Inside a robot's console, a small camera looks forward and down through a slanted panel. It needs a bracket from the screen's mounting plate.

Take the middle of the camera's back as datum, y forward, z up. The back's plane rises forward at 46 degrees. It has two M3 threads at x = ±25 and a USB-C socket in the middle, whose plug is 12.4 x 6.5 mm. The camera weighs 55 g and is 85 mm wide and 20 mm high.

The screen plate's rear face leans back 25 degrees from vertical. Its two 3.4 mm holes are at x = ±25, y = 10.2, z = 25.1; screws enter from the screen's side, and nobody can hold a nut behind. A large opening in the plate starts 9 mm above those holes, and the bracket shouldn't show in it.

The console is 147 mm wide inside and dry. Make it for 300 machines a year.

Two flat faces at a fixed angle make this an angle bracket with one bend. It is laser-cut from 1.2 mm DC01, which is ample for 55 g and the push of a plug, then tumbled and zinc-plated.

The sheet turns by 69 degrees, from the camera's 46-degree slope to the screen plate's lean. One leg lies flat on the camera's back, the other flat on the plate, so tightening the screws doesn't strain the camera.

The camera's leg has two 3.4 mm holes and, between them, an 18 x 11 mm window that passes the plug with 2 mm or more on every side. The plate's leg carries two pressed-in M3 nuts, so it can be screwed on from the front. It ends 7 mm above them, 2 mm short of the plate's opening, and stays hidden.

At 66 mm wide, it leaves 8 mm of sheet beyond each hole's centre.

The model, in FreeCAD:

```python
"""Chin bracket, drawn where it sits in the robot: y forward, z up, the middle of the camera's back at (0, 424.6, 965.6)."""

import math
import FreeCAD as App
import Part
from FreeCAD import Vector

SKIN = 1.2
CAMERA_H = 20
CAMERA_DEPTH = 20
CAMERA_SCREWS = (-25, 25)
CAMERA_PLUG = (18, 11)
MAST_Y = 325
MAST_D = 45
MAST_FACE = MAST_Y + MAST_D / 2
SCREEN_Y, SCREEN_Z, SCREEN_LEAN = 433, 1055, 25
BEZEL_DEPTH = 24
SCREEN_PLATE_T = 1.5
CHIN_Z = 857
CHIN_ANGLE = 46
CHIN_BRACKET_W, CHIN_SCREWS = 66, [(x, -59) for x in CAMERA_SCREWS]
PANE_Y = 439
CLEAR = {3: 3.4, 4: 4.5, 5: 5.5, 6: 6.6, 8: 9}
CLINCH = {3: (4.2, 6.3, 1.5), 4: (5.4, 7.9, 2), 5: (6.4, 8.7, 2), 6: (8.7, 11, 4)}
RIGHT = Vector(1, 0, 0)
LEFT = Vector(-1, 0, 0)


def sin(degrees):
    return math.sin(math.radians(degrees))


def cos(degrees):
    return math.cos(math.radians(degrees))


def tan(degrees):
    return math.tan(math.radians(degrees))


def at(point, way, across=RIGHT):
    """A place whose z points the given way; its x stays level."""
    return App.Placement(point, App.Rotation(across, way.cross(across), way, "ZXY"))


def pos(x, y, z=0):
    return App.Placement(Vector(x, y, z), App.Rotation())


def chin_z(y):
    return CHIN_Z + (y - MAST_FACE) * tan(CHIN_ANGLE)


SCREEN = at(Vector(0, SCREEN_Y, SCREEN_Z), Vector(0, cos(SCREEN_LEAN), sin(SCREEN_LEAN)), LEFT)
BEZEL = SCREEN * pos(0, 0, -BEZEL_DEPTH)
SCREEN_BACK = BEZEL * pos(0, 0, -SCREEN_PLATE_T)
CAMERA = at(Vector(0, PANE_Y, chin_z(PANE_Y)), Vector(0, sin(CHIN_ANGLE), -cos(CHIN_ANGLE)))


def drill(places, d, reach=8):
    """Holes along each place's z, reaching that far to both sides."""
    hole = Part.makeCylinder(d / 2, 2 * reach, Vector(0, 0, -reach))
    return [hole.transformed(place.toMatrix()) for place in places]


def window(place, w, h, r=1, reach=4):
    """A rounded opening through the sheet at that place."""
    opening = Part.makeBox(w, h, 2 * reach, Vector(-w / 2, -h / 2, -reach))
    opening = opening.makeFillet(r, [e for e in opening.Edges if e.BoundBox.ZLength > reach])
    return opening.transformed(place.toMatrix())


def folded(points, t, r=None):
    """The section of a sheet t thick that lies to the left of a line, and is bent to inside radius r at its corner."""
    r = r or t
    start, knee, end = points
    m = RIGHT.cross(knee - start).normalize()
    n = RIGHT.cross(end - knee).normalize()
    center = knee + (m + n) * ((r + t) / (1 + m.dot(n)))
    ways = [m, (m + n).normalize(), n]
    outer = [center - way * (r + t) for way in ways]
    inner = [center - way * r for way in ways]
    section = [
        Part.LineSegment(start, outer[0]),
        Part.Arc(*outer),
        Part.LineSegment(outer[2], end),
        Part.LineSegment(end, end + n * t),
        Part.LineSegment(end + n * t, inner[2]),
        Part.Arc(*inner[::-1]),
        Part.LineSegment(inner[0], start + m * t),
        Part.LineSegment(start + m * t, start),
    ]
    return Part.Face(Part.Wire([s.toShape() for s in section]))


back, rise = CAMERA * pos(0, 0, -CAMERA_DEPTH), Vector(0, cos(CHIN_ANGLE), sin(CHIN_ANGLE))
to_knee = -SCREEN_BACK.inverse().multVec(back.Base).z / cos(CHIN_ANGLE - SCREEN_LEAN)
line = [back.Base - rise * (CAMERA_H / 2 + 1), back.Base + rise * to_knee, (SCREEN_BACK * pos(0, CHIN_SCREWS[0][1] + 7)).Base]

bracket = folded(line, SKIN).translated(Vector(-CHIN_BRACKET_W / 2, 0, 0)).extrude(Vector(CHIN_BRACKET_W, 0, 0))
cuts = drill([back * pos(x, 0) for x in CAMERA_SCREWS], CLEAR[3], 3)
cuts.append(window(back, *CAMERA_PLUG, 2))
cuts += drill([SCREEN_BACK * pos(*p) for p in CHIN_SCREWS], CLINCH[3][0], 3)
bracket = bracket.cut(cuts)

result = bracket
Part.show(result)
```
